If a robot's control fails, a main axis can run past its range. A stop pin on one link then meets a lug on the next, and a sacrificial buffer on each side of the pin must soften the blow.

- Pin: two parallel flats, each 22 mm wide and 26 mm high.
- The lug's face, steel on one axis and cast aluminium on the other, arrives square to the flat. First contact must come 43 mm from the flat.
- Height between the two links at the pin: 28 mm. The buffer's centre lies 13 mm from the link that holds the pin.
- The outstretched arm carries about 2.7 kJ at full speed. The buffer should take as much as fits; the axis brake takes the rest.
- Force on pin and lug: at most 90 kN.
- A used buffer is replaced on site.
- Four in each robot, 1,600 a year.

Rubber of this size would store little and throw the arm back. A steel tube that folds up absorbs energy once and does not rebound, and a used one is cheap to replace. Mild steel S235 folds without cracking.

A tube of 25 mm outside and 18 mm inside would have a section of 236 mm². It yields at 236 × 235 = 56 kN. But the tensile strength of S235 may lie anywhere from 360 to 510 MPa, and at 510 MPa such a tube passes on 120 kN, a third over the limit. With free room it could shorten by about 24 mm before the folds pack down on the screw head, and take about 56 × 0.024 = 1.3 kJ. It has no such room: 39 mm of wall pressed into 15 mm fills 236 × 39 / 15 = 614 mm², a solid disc 28 mm across, and the tube's centre is only 13 mm from one link. Its folds would jam between the links.

So the tube is 18 mm outside and 13 mm inside, a section of 122 mm². Its wall, pressed into the same 15 mm, fills 122 × 39 / 15 = 317 mm², which makes a ring 24 mm across round the 13 mm bore. The folds stand out a little further, to about 25 mm, and clear the nearer link by half a millimetre. It yields at 122 × 235 = 29 kN, passes on 62 kN at 510 MPa, and takes about 29 × 0.024 = 0.7 kJ. That is a quarter of the worst case, and the brake is needed for the other three quarters. A longer tube would not fit.

A 4 mm floor with a hole for one M6 screw fixes it to the flat; the head lies inside. The open rim meets the lug, and may dent an aluminium one. It is turned from bar, drilled and blackened.

CAD program (CadQuery, mm):

```python
"""Main buffer. Crush cup."""

import cadquery as cq

CLEARANCE = {3: 3.4, 4: 4.5, 5: 5.5, 6: 6.6, 8: 9, 10: 11, 12: 13.5, 16: 17.5, 20: 22}

outside, bore, length = 18, 13, 43
floor = 4
screw = 6

result = (
    cq.Workplane("XY")
    .circle(outside / 2)
    .extrude(length)
    .faces("<Z").edges().chamfer(0.5)
    .faces(">Z").edges().chamfer(0.3)
    .faces(">Z").workplane(origin=(0, 0, length))
    .cboreHole(CLEARANCE[screw], bore, length - floor)
)
```
